A 26 kg battery, 400 mm across, 320 mm along the driving direction and 150 mm high, stands on the floor of an indoor robot that brakes at up to 5.3 m/s²; two of these parts hold it down and keep it from sliding fore and aft. From the centre of the battery's footprint, the floor has M6 threads at 120 mm to each side and 182 mm to front and rear, and the sockets on the rear end leave only the strip from 60 to 141 mm off centre free. A 5 mm foam pad goes between part and battery, squeezed by about 30%; 20 are needed a year.

A hoop over the battery can hold it down and stop it at both ends. I fold it from one 3.04 mm steel strip and zinc it; it needs no welding.

The strip is 30 mm wide. Centred on the threads it covers 105 to 135 mm, inside the free strip beside the sockets. Its underside lies 153.5 mm over the floor, so the 5 mm foam is pressed to 3.5 mm. The legs stand 0.5 mm off the battery's ends, and the feet turn outward with 7 mm holes for the M6 screws.

In a hard stop each front leg takes 26 × 5.3 / 2 = 69 N. Acting at mid-height, 75 mm up, that is 5.2 N m. Even if the leg worked alone, the foot would see about 146 MPa across its bolt hole, against a yield of 235 MPa.

The model, in CadQuery:

```python
"""Battery strap.

The origin lies on the floor under the strap's own middle, 120 mm to one side of the battery's centre; y runs along the driving direction.
"""

import cadquery as cq

SIDES = (1, -1)


def whole(*half):
    """A symmetric outline from its left half."""
    return [*half, *((-p[0], *p[1:]) for p in reversed(half))]


STEEL = 3.04
BATTERY = (400, 320, 150)
STRAP_Y = 182
STRAP_H = BATTERY[2] + 3.5

y, top = BATTERY[1] / 2 + 0.5, STRAP_H
end = STRAP_Y + 12
outline = whole(
    (y, top),
    (y, 0),
    (end, 0),
    (end, STEEL),
    (y + STEEL, STEEL),
    (y + STEEL, top + STEEL),
)

strap = cq.Workplane("YZ").polyline(outline).close().extrude(15, both=True)

# Bends: inside radius, then outside radius
strap = (
    strap.edges("|X")
    .filter(lambda e: abs(e.Center().y) < y + 2 * STEEL and STEEL / 2 < e.Center().z < top + STEEL / 2)
    .fillet(STEEL)
)
strap = (
    strap.edges("|X")
    .filter(lambda e: abs(e.Center().y) < y + 2 * STEEL and not STEEL / 2 < e.Center().z < top + STEEL / 2)
    .fillet(2 * STEEL)
)

holes = (
    cq.Workplane("XY")
    .pushPoints([(0, s * STRAP_Y) for s in SIDES])
    .circle(7 / 2)
    .extrude(10, both=True)
)

result = strap.cut(holes)
```
